This part carries the electronics in a warehouse robot's nose. Distances are ahead of the robot's centre, then to the side. It rests on four rubber mounts with M6 threads at 357 and 512, 100 each side. On it go two servo drivers, 80 long by 150 wide, at 417, 125 each side, and a computer between them, each on two M4 screws 92 apart lengthwise. A scanner 70 long at 514 hangs down through it in a cradle 76 wide, on M4 screws 96 apart across. Cable rails screw down at 385 and 450, 221 each side, and a baffle at 488, 150 each side. A moving cable loop is tied at 296, 158 left. Lift levers swing forward to 322 at 186 to 232 each side, and to 280 at 147 to 183 left. The nose cover is at 555. All of it weighs about 2.7 kg without the cables; 500 a year.

The load is light and everything screws on from above, so a flat plate will do. I cut it by laser from 4.76 mm 5052 aluminium. That thickness gives nearly seven turns of M4 thread, so the units need no nuts underneath, where no hand reaches once the tray is in.

The front edge is at 535, 20 short of the nose cover, with its corners cut back. A notch 78 wide, open to the front and 59 deep, lets the scanner's cradle hang through with 1 mm each side. The rear edge is at 345, 23 clear of the outer levers.

The cable loop's tie point lies behind that edge, so a tongue reaches back to 286 there. It is 66 wide at its root and 34 at its tip, and stops 6 short of the left lever. Two slots in it take the cable tie. The four mounting holes are 6.6, plain clearance for M6.

The model, in build123d:

```python
"""Front tray. The origin is at the robot's centre, level with the tray's underside; ahead is -x and left is -y."""

from build123d import *

PLATE_5 = 4.76
PLATE_6 = 6.35
CLEAR = {3: 3.4, 4: 4.5, 5: 5.5, 6: 6.6, 8: 9, 10: 11}  # ISO 273 clearance holes
BASE_Z = 26
FLOOR = BASE_Z + PLATE_6


def grid(w, h, centre=(0, 0)):
    return [(centre[0] + i * w / 2, centre[1] + j * h / 2) for i in (-1, 1) for j in (-1, 1)]


PILLAR, MOUNT = 120, 20
TRAY_Z = FLOOR + PILLAR + MOUNT
TRAY_TOP = TRAY_Z + PLATE_5
FRONT_PILLARS = grid(155, 200, (-434.5, 0))
DRIVER_AT = [(-417, -125), (-417, 125)]
COMPUTER_AT = (-417, 0)
CONVERTER_AT = (-215, 383)
SCANNER_AT = (-514, 0)
SOUNDER_AT = (312, -375, 90)
SCANNER_WELL = 78
SAFETY_AT = (212, -395)
BUS_BAR_AT = [(360, 235, 90), (305, 350, 0)]  # minus, plus
FUSE_AT = [(400, 228, 90), (200, 405, 0)]  # the converter's feeds: from the charging contacts, from the battery
CONTACTOR_AT = [(165, 352, 90), (308, 222, 0)]  # drives, charging
EAR = 3  # thickness of the bought units' mounting ears
RAIL_X = (-385, -450)
RAIL_Y = 206
BAFFLE_X = -474
LOOP_TIE = (-296, -158)
ON_Z = (Align.CENTER, Align.CENTER, Align.MIN)
CUT = Mode.SUBTRACT


def bore(d, spots=((0, 0),), z0=-500, z1=500, plane=Plane.XY):
    """Round holes at the spots of a plane, from z0 to z1 along its normal."""
    with Locations(*[plane.location * Pos(x, y, z0) for x, y in spots]):
        Cylinder(d / 2, z1 - z0, align=ON_Z, mode=CUT)


def outline(points, r=0, plane=Plane.XY, grow=0):
    """A polygon with rounded corners; a third number in a point is that corner's own radius."""
    turn = sum(a[0] * b[1] - b[0] * a[1] for a, b in zip(points, [*points[1:], points[0]]))
    with BuildSketch(mode=Mode.PRIVATE) as sketch:
        Polygon(*[p[:2] for p in (points if turn > 0 else points[::-1])], align=None)
        for p in points:
            if radius := p[2] if len(p) > 2 else r:
                fillet(sketch.vertices().sort_by_distance((*p[:2], 0))[0], radius)
        if grow:
            offset(amount=grow)
    return plane * sketch.sketch


def rounded(w, h, r, centre=(0, 0), plane=Plane.XY):
    x, y = centre
    return outline([(x - w / 2, y - h / 2), (x + w / 2, y - h / 2), (x + w / 2, y + h / 2), (x - w / 2, y + h / 2)], r, plane)


def spots(places):
    return [(place.position.X, place.position.Y) for place in places]


def on_tray(x, y, turn=0):
    return Pos(x, y, TRAY_TOP) * Rot(0, 0, turn)


def ear_screws(place, pitch):
    return [on_tray(*place) * Pos(s * pitch / 2, 0, EAR) for s in (-1, 1)]


EARS = {"driver": 92, "computer": 92, "scanner": 96, "converter": 86, "sounder": 72, "safety": 122, "bus bar": 86, "fuse": 72, "contactor": 56}  # pitch of two M4 screws
FRONT_UNITS = [*[(spot, "driver") for spot in DRIVER_AT], (COMPUTER_AT, "computer"), ((*SCANNER_AT, 90), "scanner")]
LEFT_UNITS = [(SOUNDER_AT, "sounder"), (SAFETY_AT, "safety")]
RIGHT_UNITS = [(CONVERTER_AT, "converter"), *[(p, "bus bar") for p in BUS_BAR_AT], *[(p, "fuse") for p in FUSE_AT], *[(p, "contactor") for p in CONTACTOR_AT]]
FRONT_SCREWS, LEFT_SCREWS, RIGHT_SCREWS = [[s for place, kind in units for s in ear_screws(place, EARS[kind])] for units in (FRONT_UNITS, LEFT_UNITS, RIGHT_UNITS)]
RAIL_SCREWS = [(x, s * (RAIL_Y + 15)) for x in RAIL_X for s in (-1, 1)]
BAFFLE_SCREWS = [(BAFFLE_X - 14, s * 150) for s in (-1, 1)]


def tie_slots(x, y, pitch=14):
    """Two slots for a cable tie round a bundle that runs along x."""
    for s in (-1, 1):
        extrude(rounded(9, 5, 2, (x, y + s * pitch / 2)), 20, mode=CUT)


with BuildPart() as tray:
    half = [(BAFFLE_X - 2, SCANNER_WELL / 2, 3), (-535, SCANNER_WELL / 2, 3), (-535, 150), (-465, 235), (-360, 235)]
    extrude(outline([*half, (-345, 200), (-345, -125), (-286, -141), (-286, -175), (-345, -191), *[(p[0], -p[1], *p[2:]) for p in half[::-1]]], 6), PLATE_5)
    bore(CLEAR[6], FRONT_PILLARS)
    bore(4, spots(FRONT_SCREWS) + RAIL_SCREWS + BAFFLE_SCREWS)
    tie_slots(*LOOP_TIE)

result = tray.part
```
